Two magnets, each 15 mm across, 15 mm high and held by an M3 screw, stand upright 38 mm apart and turn under a hotplate to drag a stir bar round. This part carries them with opposite poles up and closes the magnetic circuit below them; taking the rotor axis and the magnets' seat as datums, a hub 15 mm across with a 7.98 mm spigot joins it from below, and the hub's set screw, 15.5 mm below the seat, must stay within reach. It turns at up to 1,600 rpm, 2.3 mm below a fixed sheet with a 60 mm hole, and must keep 2 mm clear of it; 4,000 a year.

Flux has to pass from one magnet to the other, so the part is plain DC01 steel, with black zinc flake against rust. It is a 1.5 mm sheet, laser cut and bent into a channel with its flanges away from the magnets. The flanges raise the section from 33 mm² for a flat strip to 60 mm², and stiffen it.

The channel is 22 mm wide, which leaves 16 mm flat for the 15 mm magnets and hub. It is 55 mm long, just beyond the magnets' 53 mm span, so its corners stay inside the radius of the 60 mm hole. Flanges 11.5 mm deep end 4 mm above the set screw's axis.

The 8 mm hub seat and both M3 threads are cut in one jig after bending, so that the magnets sit evenly about the axis.

CAD program (CadQuery, mm):

```python
"""Yoke, drawn upside down: the rotor turns about z, the magnets' seat is the face at z = 0, and the flanges rise from it."""

import cadquery as cq


def pair(middle, pitch):
    return [(middle[0] + side * pitch / 2, middle[1]) for side in (-1, 1)]


SHEET = 1.5  # every bend has an inner radius of one thickness
YOKE_L = 55
YOKE_W = 22
YOKE_H = 11.5
MAGNETS = pair((0, 0), 38)
SPIGOT_D = 8


def channel(width, height, thickness):
    """The section of a sheet with both edges bent up."""
    side = width / 2
    radius = 2 * thickness
    return (
        cq.Workplane("YZ")
        .moveTo(-side, height)
        .lineTo(-side, radius)
        .tangentArcPoint((radius - side, 0), relative=False)
        .lineTo(side - radius, 0)
        .tangentArcPoint((side, radius), relative=False)
        .lineTo(side, height)
        .lineTo(side - thickness, height)
        .lineTo(side - thickness, radius)
        .tangentArcPoint((side - radius, thickness), relative=False)
        .lineTo(radius - side, thickness)
        .tangentArcPoint((thickness - side, radius), relative=False)
        .lineTo(thickness - side, height)
        .close()
    )


yoke = (
    channel(YOKE_W, YOKE_H, SHEET)
    .extrude(YOKE_L / 2, both=True)
    .faces("<Z")
    .workplane(origin=(0, 0, 0))
    .hole(SPIGOT_D)
    .pushPoints(MAGNETS)
    .hole(3)
)

result = yoke
```
